Motor cables pass up through the greased swivel of a robot, and this tube keeps them and the grease apart. It stands still in the base, on a ledge with a 90 mm hole; above the ledge the base's bore is 100 mm and 8 mm deep. Measured up from that ledge, a reducer's hollow input with a 100 mm bore turns round the tube, and a lip seal for a 90 mm shaft swings round it between 196 and 208 mm, 150° each way. A plastic liner, 80 mm outside, is pressed in from the top. The only loads are seal drag and the cables' rubbing. Make 300 a year.

Two diameters are set by the neighbours: 90 for the seal and 100 for the seat. I turn the piece from thick-walled C45 tube, bored from both ends, which saves drilling out a solid bar. The foot is 100.08 across and 8 long. Its 0.08 of interference holds the tube against seal drag without screws, which would have no room here.

Above it the tube runs at 90, leaving 5 mm all round inside the turning input. The bore is 80, so the wall is 5 mm, enough to take the liner's press fit. At 230 long it ends 22 mm above the seal, so the lip always runs on full diameter. Turning marks would wear the lip and let grease past, so the band from 196 to 208 is plunge-ground to Ra 0.2 to 0.8 µm. Small chamfers on the outside corners lead the foot into its bore and break the edge at the top. That edge still starts at 89, and the seal's free lip is a millimetre or two under 90, so the seal goes on over a thin tapered fitting sleeve; without one the lip can catch and fold back.

The part in FreeCAD (millimetres):

```python
"""Cable tube."""

import FreeCAD as App
import Part
from FreeCAD import Vector

LEAD_IN = 0.5
PRESS = 0.04  # interference on the diameter

LENGTH = 230
COLLAR = 8
r_collar = (100 + 2 * PRESS) / 2
r_tube = 90 / 2
r_bore = 80 / 2

points = [
    # outside
    (r_collar - LEAD_IN, 0),
    (r_collar, LEAD_IN),
    (r_collar, COLLAR - LEAD_IN),
    (r_collar - LEAD_IN, COLLAR),
    (r_tube, COLLAR),
    (r_tube, LENGTH - LEAD_IN),
    (r_tube - LEAD_IN, LENGTH),
    # bore
    (r_bore + LEAD_IN, LENGTH),
    (r_bore, LENGTH - LEAD_IN),
    (r_bore, LEAD_IN),
    (r_bore + LEAD_IN, 0),
]
section = Part.Face(Part.makePolygon([Vector(r, 0, z) for r, z in points + points[:1]]))

result = section.revolve(Vector(0, 0, 0), Vector(0, 0, 1), 360)
Part.show(result)
```
